A street washer carries its water in one tank on the rear deck, 30 a year. It must give at least 165 L to a pump below, while driving, braking and standing on 20% ramps.

Datum is the middle of its footprint on the deck. The surrounding frame leaves 758 mm across, 264 to the rear and 324 to the waist, and 638 in height. Two steel straps 38 wide hold it down, 105 before and behind the middle. Three chocks 62 high stand on the deck, 338 to the left and right of the middle and 263 toward the waist, and keep its foot from sliding; at the rear the frame's lower cross tube does so. The outlet goes through the deck 150 right and 185 toward the waist. The filling hose comes from the waist side, to the left and high up. Overflow, breather and level sensor connect on top. All five use G3/4 sockets with a 36 mm spigot. The float valve inside must be reachable by hand from the left, through an opening closed by a cap for 125 mm pipe.

The brief asks for a large, closed, seamless vessel in small numbers. Rotational moulding does that in one piece with a simple two-part mould, and HDPE can be spin welded to the sockets. The wall is 6 mm.

Outside it measures 670 × 520 × 620. Inside, 658 × 508 × 608 mm is 203 L, and about 196 L remain after the rounded corners and grooves. That leaves air above a 185 L filling.

Rotational moulding wants generous radii, so the long edges are rounded to 50 and the ends to 40. Each strap lies in a groove 42 wide and 7 deep, which keeps the strap in its place. The groove's sloping flanks could slip under the strap, so the chocks and the cross tube take the push of braking. The two end walls would bulge most, so each has three upright flutes, 9 deep.

The hand hole is a neck 125 across and 32 long on the left side. It is moulded closed and its dome routed off. The five 36 mm ports are drilled afterwards, where the hoses need them.

The part in build123d (millimetres):

```python
"""Tank.

The origin is the middle of the footprint on the deck, with z up, +y toward the waist and +x to the robot's right.
The rear body is drawn turned half round, so LEFT here is the robot's right, and AHEAD its rear.
TANK_Y, STRAP_YS and the y of OVERFLOW_AT count from the robot's steering axis.
"""

import math
from build123d import *

SIDES = (1, -1)
UP, DOWN, LEFT, RIGHT, AHEAD, BACK = (0, 0, 1), (0, 0, -1), (1, 0, 0), (-1, 0, 0), (0, -1, 0), (0, 1, 0)


def both_ways(*values):
    return [s * v for v in values for s in SIDES]


def stand(at, x, z):
    """A place with its x and z axes along two directions."""
    return Location(Plane(at, x_dir=x, z_dir=z))


def toward(at, z):
    return Location(Plane(at, z_dir=z))


OVERFLOW_AT = (347, -848)
TANK, TANK_Y, TANK_WALL, TANK_ROUND = (670, 520, 620), -660, 6, 50  # 196 litres; the float valve shuts at 185
GROOVE_DEPTH, GROOVE_W, GROOVE_SLOPE = 7, 42, 16
STRAP_YS = (TANK_Y - 105, TANK_Y + 105)
TANK_OUTLET = (150, 185)
TANK_PORTS = [stand((*TANK_OUTLET, 0), LEFT, DOWN), stand((-230, TANK[1] / 2, 530), RIGHT, BACK), toward((0, 188, TANK[2]), UP),
              *(toward((x, OVERFLOW_AT[1] - TANK_Y, TANK[2]), UP) for x in both_ways(OVERFLOW_AT[0] - 160))]  # outlet, filler, level, overflow, breather
HATCH_SEAT, HATCH_D, HATCH_H = toward((-TANK[0] / 2, 0, TANK[2] / 2), RIGHT), 125, 32  # hand hole behind the side panel, for the cap of a 125 drain pipe
TANK_PORT_D, FLUTE, FLUTE_XS = 36, (70, 9), (-130, 0, 130)


def tank_body(wall, neck=HATCH_H):
    width, length, height = TANK
    shift = wall * math.tan(math.atan2(GROOVE_DEPTH, GROOVE_SLOPE) / 2)
    rows = [(-length / 2 + wall, 0)]
    for y in STRAP_YS:
        near, far = GROOVE_W / 2 + shift, GROOVE_W / 2 + GROOVE_SLOPE + shift
        rows += [(y - TANK_Y - far, 0), (y - TANK_Y - near, GROOVE_DEPTH), (y - TANK_Y + near, GROOVE_DEPTH), (y - TANK_Y + far, 0)]
    with BuildPart() as body:
        for y, sunk in [*rows, (length / 2 - wall, 0)]:
            with BuildSketch(Plane((0, y, height / 2), x_dir=LEFT, z_dir=AHEAD)):
                RectangleRounded(width - 2 * (wall + sunk), height - 2 * (wall + sunk), TANK_ROUND - wall - sunk)
        loft(ruled=True)
        ends = body.edges().group_by(Axis.Y)
        fillet(ends[0] + ends[-1], TANK_ROUND - 10 - wall)
        with BuildSketch(Plane.XY.offset(-10)):  # flutes that stiffen the ends
            for turn in (0, 180):
                with Locations(Rot(0, 0, turn)), Locations(*[(x, length / 2 + FLUTE[0] - FLUTE[1]) for x in FLUTE_XS]):
                    Circle(FLUTE[0] + wall)
        extrude(amount=height + 20, mode=Mode.SUBTRACT)
        with BuildSketch(HATCH_SEAT * Pos(0, 0, -20)):
            Circle(HATCH_D / 2 - wall)
        extrude(amount=20 + neck)
        root = HATCH_SEAT.position + Vector(wall, 0, 0)
        fillet(body.edges().filter_by(GeomType.CIRCLE).filter_by(lambda edge: (edge.arc_center - root).length < 0.1), 3 + wall)
    return body.part


with BuildPart() as tank:
    add(tank_body(0))
    add(tank_body(TANK_WALL), mode=Mode.SUBTRACT)
    with Locations(*TANK_PORTS):
        Cylinder(TANK_PORT_D / 2, 4 * TANK_WALL, mode=Mode.SUBTRACT)

result = tank.part
```
